Three electronic units on an outdoor vehicle should be built up and wired on the bench, then fitted as one. This part carries them. It rests on four M4 threaded posts, 350 × 80 mm apart. The units are a controller board of 180 × 96 mm, with six M3 holes (four on 170 × 86 mm and two midway along the long sides); a power converter of 74 × 52 mm with M4 feet 64 mm apart, which sheds about 12 W at full output; and a radio receiver of 26 × 47 mm with M4 feet 60 mm apart. The board needs 7 mm of air below it. All screws must go in from above. There is room for 400 × 110 mm. The space is sheltered from splashes, ventilated from below and shaken by rough ground. Volume: 20 a year.

All three units fit side by side on a flat plate, so no folds are needed. I cut it by laser from 3 mm 5052 aluminium. The sheet is soft enough for steel clinch nuts and standoffs to be pressed in, and thick enough to hold them. It also spreads the converter's heat.

The plate is 380 × 100 mm, which leaves 15 mm lengthwise and 10 mm across beyond the post centres. Four 4.5 mm holes take the post screws.

The board sits 25 mm left of the middle, between the receiver on the left and the converter on the right, with at least 17 mm between neighbours. Six 4.2 mm holes take its M3 standoffs, including the two midway, so that the long board doesn't flex when plugs are pushed in. Four 5.4 mm holes take M4 clinch nuts for the other two units, so every screw turns from above.

Under the board a 140 × 60 mm window lets the rising air reach its underside. It stops short of all the standoffs.

CAD program (build123d, mm):

```python
"""Electronics plate."""

from build123d import *

FRONT_CROSS_W = 100
CLEARANCE = {3: 3.4, 4: 4.5, 5: 5.5, 6: 6.6, 8: 9}
CLINCH = {3: (4.2, 6.3, 1.5), 4: (5.4, 7.9, 2), 5: (6.4, 8.7, 2), 6: (8.7, 11, 4)}  # hole, body, height
STANDOFF = {3: (4.2, 10), 4: (7.1, 12)}  # hole, length
SHELF = (380, FRONT_CROSS_W)
SHELF_T = 3
SHELF_PITCH = (350, 80)
BOARD_PITCH = (170, 86)
BOARD_X = -25
CONVERTER_AT = (120, 8)
CONVERTER_PITCH = 64
RECEIVER_AT = (-145, 8)
RECEIVER_PITCH = 60
SHELF_SCREWS = [(x, y + s * pitch / 2) for (x, y), pitch in ((CONVERTER_AT, CONVERTER_PITCH), (RECEIVER_AT, RECEIVER_PITCH)) for s in (-1, 1)]


def corners(length, width):
    return [(a * length / 2, b * width / 2) for a in (-1, 1) for b in (-1, 1)]


SHELF_POSTS = corners(*SHELF_PITCH)
BOARD_HOLES = corners(*BOARD_PITCH) + [(0, s * BOARD_PITCH[1] / 2) for s in (-1, 1)]
BOARD_POSTS = [(BOARD_X + x, y) for x, y in BOARD_HOLES]

with BuildPart() as plate:
    with BuildSketch():
        RectangleRounded(*SHELF, 6)
        for places, diameter in ((SHELF_POSTS, CLEARANCE[4]), (BOARD_POSTS, STANDOFF[3][0]), (SHELF_SCREWS, CLINCH[4][0])):
            with Locations(*places):
                Circle(diameter / 2, mode=Mode.SUBTRACT)
        with Locations((BOARD_X, 0)):
            RectangleRounded(BOARD_PITCH[0] - 30, BOARD_PITCH[1] - 26, 10, mode=Mode.SUBTRACT)  # air under the board
    extrude(amount=SHELF_T)

result = plate.part
```
